Design the output member of a micro servo: 0.16 N m at stall, 30,000 a year. Zero is the wheel's underside on the axis, z up.

- Driving pinion 6.0 mm away: 9 teeth, module 0.3, 20 degrees, shift +0.4, up to z 2.15. Ratio 31:9.
- Ball bearing 4 x 7 x 2 mm from z 3.0; inner ring 4.8 mm across. It takes any pull on the horn.
- Another gear, bore 1.42 mm, countersunk at 90 degrees to 1.72 mm at its upper end, runs on this part from z -2.6 to 0 and takes any push.
- Bush, bore 1.41 mm, z -3.8 to -2.6.
- Potentiometer hub, z -8.5 to -6.3: 1.2 mm hole with a flat 0.45 mm from the axis. No lost motion allowed.
- Horn from z 6.1 to 8.6: 20-tooth spline, 3.9 mm over 3.5, held by an M2 screw that enters 3.9 mm.
- Fixed stops between z 2.2 and 3.0, from radius 3.6 outward, 90 degrees either side of neutral; it must stop at 80.

The teeth carry 0.16 / 0.00465 = 34 N on a 2 mm face, about 1,350 MPa on the flanks, so it has to be hardened steel. Wheel, spline, lug and stem in one piece would mean many cuts from bar. I mould it in 42CrMo4 powder, sinter, tap and harden it, and grind journal, stem and tail.

The 31 teeth are shifted by -0.4. A 4.8 mm collar ends at z 2.9, on the inner ring only and with 0.1 mm of end play. The journal is 3.99 mm. Below, a 1.39 mm stem carries the other gear and runs in the bush, with a 0.15 mm fillet at its root, where it bends most.

The tail is thinner, 1.23 mm, so it leads through both bores and is then 0.03 mm tight in the potentiometer; its flat sets the angle. A lug 20 degrees wide meets the stops at 80 degrees. The wheel is cored out 1.2 mm deep from below, which evens the section for sintering.

The part in CadQuery (millimetres):

```python
"""Output gear. Origin on the axis at the wheel's underside."""

import math
import cadquery as cq

COARSE_WHEEL = (0.3, 31)
PRESSURE_ANGLE, SHIFT, BACKLASH = 20, 0.4, 0.02  # pinions are shifted out, wheels in
STOP = 80
DECK_FLOOR_Z = 14.7
DECK_FLOOR_T = 0.8
THRUST_H = 0.15
FIRST_FACE, SECOND_FACE, THIRD_FACE, LAST_FACE = 0.8, 0.8, 1.3, 2
GEAR_GAP = 0.25
OUTPUT_END_PLAY = 0.1
TRAY_Z = DECK_FLOOR_Z + DECK_FLOOR_T
FIRST_Z = TRAY_Z + THRUST_H
SECOND_Z = FIRST_Z + FIRST_FACE + GEAR_GAP
THIRD_Z = SECOND_Z + SECOND_FACE + GEAR_GAP
OUTPUT_Z = THIRD_Z + THIRD_FACE + GEAR_GAP
EDGE = 0.1
FINE_PLAY = 0.01
COLLAR_D, LUG_H, LUG_ANGLE = 4.8, 0.8, 90 - STOP
WEB_R, WEB_DEPTH = (1.7, 3.3), 1.2
STEM_D, STEM_ROOT_R, STEM_Z = 1.4, 0.15, 15.2
TAIL_D, TAIL_FLAT, TAIL_FLAT_L, TAIL_Z, TAIL_PRESS = 1.2, 0.15, 2.2, 11.4, 0.03
BEARING_BORE = 4
BEARING_Z = 22.3
SPLINE_TEETH, SPLINE_D, SPLINE_ROOT_D, SPLINE_L = 20, 3.9, 3.5, 2.5
TAP_DRILL_D, TAP_DEPTH, TAP_DRILL_DEPTH = 1.6, 4.8, 5.6
HORN_SCREW_D = 2
HORN_Z = 25.4
SHAFT_TOP_Z = HORN_Z + SPLINE_L


def polar(r, angle):
    return r * math.cos(angle), r * math.sin(angle)


def pitch_radius(gear):
    module, teeth = gear
    return module * teeth / 2


def tip_radius(gear, shift):
    return pitch_radius(gear) + gear[0] * (1 + shift)


def gear_outline(gear, shift, backlash=BACKLASH):
    """Involute teeth, one of them centred on +x."""
    module, teeth = gear
    pressure = math.radians(PRESSURE_ANGLE)
    base, tip = pitch_radius(gear) * math.cos(pressure), tip_radius(gear, shift)
    root = tip - 2.25 * module
    involute = lambda a: math.tan(a) - a
    at_pitch = (math.pi / 2 + 2 * shift * math.tan(pressure) - backlash / module) / teeth
    half = lambda r: at_pitch + involute(pressure) - involute(math.acos(min(base / r, 1)))
    radii = (root, (root + tip) / 2, tip)
    outline = cq.Workplane("XY").moveTo(*polar(root, half(root) - 2 * math.pi / teeth))
    for k in range(teeth):
        mid = 2 * math.pi * k / teeth
        rising, falling = ([polar(r, mid + side * half(r)) for r in radii] for side in (-1, 1))
        outline = (
            outline.lineTo(*rising[0])
            .threePointArc(rising[1], rising[2])
            .lineTo(*falling[2])
            .threePointArc(falling[1], falling[0])
        )
    return outline.close()


def spline_points():
    """Serration with a land on each crest and in each root."""
    corners = ((SPLINE_ROOT_D, -0.4), (SPLINE_D, -0.1), (SPLINE_D, 0.1), (SPLINE_ROOT_D, 0.4))
    return [polar(d / 2, 2 * math.pi * (k + part) / SPLINE_TEETH) for k in range(SPLINE_TEETH) for d, part in corners]


collar, top = BEARING_Z - OUTPUT_END_PLAY - OUTPUT_Z, SHAFT_TOP_Z - OUTPUT_Z
journal_top, stem_end, tail_end = top - SPLINE_L - EDGE, STEM_Z - OUTPUT_Z, TAIL_Z - OUTPUT_Z
stem_r, tail_r = (STEM_D - FINE_PLAY) / 2, (TAIL_D + TAIL_PRESS) / 2

gear = gear_outline(COARSE_WHEEL, -SHIFT).extrude(LAST_FACE)

# Collar under the bearing, journal and spline; the spline's point leads the journal in
journal = (
    cq.Workplane("XY")
    .circle((BEARING_BORE - FINE_PLAY) / 2)
    .extrude(journal_top)
    .faces(">Z")
    .edges()
    .chamfer(0.03)
)
spline = (
    cq.Workplane("XY", origin=(0, 0, journal_top))
    .polyline(spline_points())
    .close()
    .extrude(top - journal_top)
    .intersect(cq.Solid.makeCone(SPLINE_ROOT_D / 2 - EDGE + top, SPLINE_ROOT_D / 2 - EDGE, top))
)
gear = gear.union(cq.Workplane("XY").circle(COLLAR_D / 2).extrude(collar)).union(journal).union(spline)

# Stop lug
lug_r, lug_angle = tip_radius(COARSE_WHEEL, -SHIFT), math.radians(LUG_ANGLE)
lug = (
    cq.Workplane("XY", origin=(0, 0, LAST_FACE))
    .lineTo(*polar(lug_r, -lug_angle))
    .threePointArc((lug_r, 0), polar(lug_r, lug_angle))
    .close()
    .extrude(LUG_H)
)
gear = gear.union(lug)

# The wheel is cored out from below, round a hub that stands on the other gear
gear = gear.cut(cq.Workplane("XY").circle(WEB_R[1]).circle(WEB_R[0]).extrude(WEB_DEPTH))

# Stem, and its thinner tail, which leads it through the other gear and the bush and is tight in the potentiometer
stem = (
    cq.Workplane("XZ")
    .polyline([
        (0, 0), (0, tail_end), (TAIL_D / 2 - 2 * EDGE, tail_end), (tail_r, tail_end + 3 * EDGE),
        (tail_r, stem_end - 3 * EDGE), (stem_r, stem_end), (stem_r, 0),
    ])
    .close()
    .revolve(360, (0, 0, 0), (0, 1, 0))
)
gear = (
    gear.union(stem)
    .edges(cq.selectors.BoxSelector((-1, -1, -0.01), (1, 1, 0.01), boundingbox=True))
    .fillet(STEM_ROOT_R)
)
gear = gear.cut(
    cq.Workplane("XY", origin=(TAIL_D - TAIL_FLAT, 0, tail_end))
    .box(TAIL_D, TAIL_D, TAIL_FLAT_L, centered=(True, True, False))
)

result = (
    gear.faces(">Z")
    .workplane(origin=(0, 0, top))
    .cboreHole(TAP_DRILL_D, HORN_SCREW_D, TAP_DEPTH, TAP_DRILL_DEPTH)
)
```
